A braking resistor sits on the outside rear wall of a machine cabinet and sheds 130 W on average. It needs a guard that lets air through and keeps fingers off.

Datum: the wall's face, the resistor's upright centre line, and the guard's lower end.

- The resistor is 60 mm wide. It stands 10 to 40 mm off the wall and reaches from 23 to 189 mm up.
- Two flat lids close the guard's ends, 190 mm apart. Each is 100 mm wide and 60 mm deep, with front corners of R4.
- The wall has four M4 nuts, 60 mm to either side of the centre line, 25 and 165 mm up.
- Forge shop: scale, dust, knocks from passing people.
- The guard must come off for service.
- 60 a year.

The guard needs three open faces and two edges that lie on the wall. That is a hat section, so one blank of 2 mm DC01, laser-cut and bent four times, does it without tooling.

The section is 100 mm wide and 60 mm deep, to meet the lids. This leaves 18 mm of air between the resistor and the sheet, in front and at both sides. Flanges 20 mm wide carry the four 4.5 mm screw holes in their middle, where a driver reaches them from outside.

Each of the three faces has 15 slots, 6 mm wide at a pitch of 11 mm. A finger does not pass 6 mm. Together they open about 119 cm², or 28% of the faces. They are spread over 160 mm of the height, so cool air enters low and warm air leaves high. The slots stop 14 mm short of the corners, which keeps them out of the bends.

The model, in FreeCAD:

```python
"""Vent hood."""

import math
import FreeCAD as App
import Part
from FreeCAD import Vector

SHEET = 2
BEND_R = 2
VENT_W, VENT_D, VENT_BOTTOM, VENT_TOP = 100, 60, 404, 598
VENT_FLANGE, VENT_SLOT, VENT_SLOT_PITCH, VENT_SLOTS = 20, 6, 11, 15
CLEARANCE = {3: 3.4, 4: 4.5, 5: 5.5, 6: 6.6, 8: 9, 10: 11, 12: 13.5}
REARWARD = Vector(1, 0, 0)
FAR = Vector(0, 1, 0)
BOTH = (-1, 1)


def outline(*corners):
    """A face through corners (u, v), or (u, v, radius) where the corner is round."""
    points = [Vector(c[0], c[1], 0) for c in corners]
    edges, starts, ends = [], [], []
    for i, (corner, point) in enumerate(zip(corners, points)):
        start = end = point
        arc = None
        if len(corner) > 2:
            radius = corner[2]
            back = (points[i - 1] - point).normalize()
            ahead = (points[(i + 1) % len(points)] - point).normalize()
            half = back.getAngle(ahead) / 2
            start = point + back * (radius / math.tan(half))
            end = point + ahead * (radius / math.tan(half))
            middle = point + (back + ahead).normalize() * (radius / math.sin(half) - radius)
            arc = Part.Arc(start, middle, end).toShape()
        if ends:
            edges.append(Part.LineSegment(ends[-1], start).toShape())
        if arc:
            edges.append(arc)
        starts.append(start)
        ends.append(end)
    edges.append(Part.LineSegment(ends[-1], starts[0]).toShape())
    return Part.Face(Part.Wire(edges))


def bent(*corners, t=SHEET):
    """The section of a bent sheet that lies to the right of the way through the corners; a third number is the bend's inside radius."""
    points = [Vector(c[0], c[1], 0) for c in corners]
    ways = [(b - a).normalize() for a, b in zip(points, points[1:])]
    near, far = [], []
    for corner, point, before, after in zip(corners, points, [ways[0], *ways], [*ways, ways[-1]]):
        across = point + Vector(before.y + after.y, -before.x - after.x, 0) * (t / (1 + before.dot(after)))
        turn, r = before.cross(after).z, corner[2] if len(corner) > 2 else max(BEND_R, t)
        radii = ((r + t,), (r,)) if turn < -0.01 else ((r,), (r + t,)) if turn > 0.01 else ((), ())
        near.append((point.x, point.y, *radii[0]))
        far.append((across.x, across.y, *radii[1]))
    return outline(*near, *reversed(far))


def slot(middle, along, length):
    """A level slot's face, round at both ends."""
    reach = along * ((length - VENT_SLOT) / 2)
    tip = along * (length / 2)
    up = Vector(0, 0, VENT_SLOT / 2)
    return Part.Face(Part.Wire([
        Part.LineSegment(middle - reach - up, middle + reach - up).toShape(),
        Part.Arc(middle + reach - up, middle + tip, middle + reach + up).toShape(),
        Part.LineSegment(middle + reach + up, middle - reach + up).toShape(),
        Part.Arc(middle - reach + up, middle - tip, middle - reach - up).toShape(),
    ]))


def clear(d, length, seats, out):
    """Clearance holes under the heads."""
    return [Part.makeCylinder(CLEARANCE[d] / 2, length, seat, out * -1) for seat in seats]


height, side = VENT_TOP - VENT_BOTTOM - 2 * SHEET, VENT_W / 2
hood = bent(
    (SHEET, side + VENT_FLANGE), (SHEET, side), (VENT_D, side),
    (VENT_D, -side), (SHEET, -side), (SHEET, -side - VENT_FLANGE),
).extrude(Vector(0, 0, height))

cuts = []
for i in range(VENT_SLOTS):
    z = height / 2 + (i - (VENT_SLOTS - 1) / 2) * VENT_SLOT_PITCH
    # Through the rear wall
    cuts.append(slot(Vector(VENT_D / 2, 0, z), FAR, VENT_W - 28).extrude(REARWARD * VENT_D))
    # Through both side walls
    cuts.append(slot(Vector(VENT_D / 2, -VENT_W, z), REARWARD, VENT_D - 28).extrude(FAR * (2 * VENT_W)))

VENT_SCREWS = [Vector(SHEET, j * (VENT_W + VENT_FLANGE) / 2, z) for j in BOTH for z in (25, 165)]
cuts += clear(4, 8, VENT_SCREWS, REARWARD)

result = hood.cut(cuts).removeSplitter()
Part.show(result)
```
